- One of two side plates of a lift carriage, which link the mast rollers to the sideways-reaching forks.
- Datum: x back from the roller axes, z from the floor with the carriage down.
- Rollers bolt to the outer face at z 160 and 860: 25 mm pilot, four M10 on a 40 mm square.
- A cross plate joins the arms at x 97, up to z 896; a closed box ties them as far as x 475.
- The rollers' side thrust goes into a yoke welded between the arms at z 896, from x −35 to 125, and into gussets at z 100 and 205, from x 17 to 87.
- Limit switches stand 3 mm off one arm's outer face at x 78. They see its foot at z 95 and, with the carriage 1000 mm up, its top at z 900.
- A fork seat lies on the arm at z 307, from x 580 to 1150. Forks centre on x 675 and 1055.
- Worst load: 39 kN down, half at each fork, or 27 kN up; 25 kN side thrust at a roller.
- Three 4 mm leads cross at x 739, z 276.
- Keep clear: mast plates at x −70, the pallet from x 465 above z 355, a beam at x 1238.
- 80 a year.

Rollers 700 mm apart in height and forks up to a metre behind them call for an L. I cut it in one piece from 19 mm S355 plate, so upright and arm need no joint between them. A slanting edge and a 150 mm radius ease the corner where they meet.

The arm works alone behind the box, from x 475. There the moment is 19.5 kN × (0.20 + 0.58) m = 15 kN m. The plate is 227 mm high at that point, which gives 93 MPa. Toward the tip the moment falls, so the lower edge rises and saves weight.

The upright is 167 mm wide, enough for the roller's bolt square and for the weld to the cross plate. The roller pilots are reamed in line after welding, because heat would pull them out of true. A 20 mm hole passes the leads, with room for a grommet. The tip stops 63 mm short of the beam.

CAD program (CadQuery, mm):

```python
"""Carriage arm, drawn flat.

x runs back from the vehicle's front, with the roller axes at 614.85; y is the height above the floor,
and the thickness grows along z.
"""

import cadquery as cq

T13 = 12.7
T19 = 19.05
CLEAR = {3: 3.4, 4: 4.5, 5: 5.5, 6: 6.6, 8: 9, 10: 11, 12: 13.5, 16: 17.5}  # ISO 273
SHAFT_D = 25
MAST_X = 545
ARM_LEAD_D = 20
CHANNEL = (139.7, 57.15, 19.05)
MAST_MID = MAST_X + CHANNEL[0] / 2
ROLLER_Z = (160, 860)
ROLLER_HOLES = 40
BACK_X = 712
ARM_TOP = 920
FORK_Z = 320
ARM_Z = FORK_Z - T13
ARM_END = 1790
LOAD_CENTRE = 1480
FORK_PITCH = 380
FORK_L = 1300
FORK_X = (LOAD_CENTRE - FORK_PITCH / 2, LOAD_CENTRE + FORK_PITCH / 2)
CENTRE_SWITCH = (64, FORK_L / 2 - 14)  # a switch under a fork, across and along from the fork's centre; the leads' hole has the same x, and lies lower
ARM_LEAD = (FORK_X[0] + CENTRE_SWITCH[0], 276)
SIDES = (-1, 1)


def grid(centre, size):
    """The corners of a rectangle of holes; a size of 0 gives a pair."""
    return sorted({(centre[0] + i * size[0] / 2, centre[1] + j * size[1] / 2) for i in SIDES for j in SIDES})


front, top = MAST_MID - 42, ARM_TOP
arm = (
    cq.Workplane("XY")
    .polyline([(front, 115), (BACK_X, 75), (1050, 75), (ARM_END, 175), (ARM_END, ARM_Z), (900, ARM_Z), (BACK_X + 28, 540), (BACK_X + 28, top), (front, top)])
    .close()
    .extrude(T19)
    .edges(cq.selectors.NearestToPointSelector((900, ARM_Z, T19 / 2)))
    .fillet(150)
)

holes = (
    cq.Workplane("XY")
    .pushPoints([(MAST_MID, z) for z in ROLLER_Z])
    .circle(SHAFT_D / 2)
    .pushPoints([p for z in ROLLER_Z for p in grid((MAST_MID, z), (ROLLER_HOLES, ROLLER_HOLES))])
    .circle(CLEAR[10] / 2)
    .pushPoints([ARM_LEAD])
    .circle(ARM_LEAD_D / 2)
    .extrude(T19)
)

result = arm.cut(holes)
```
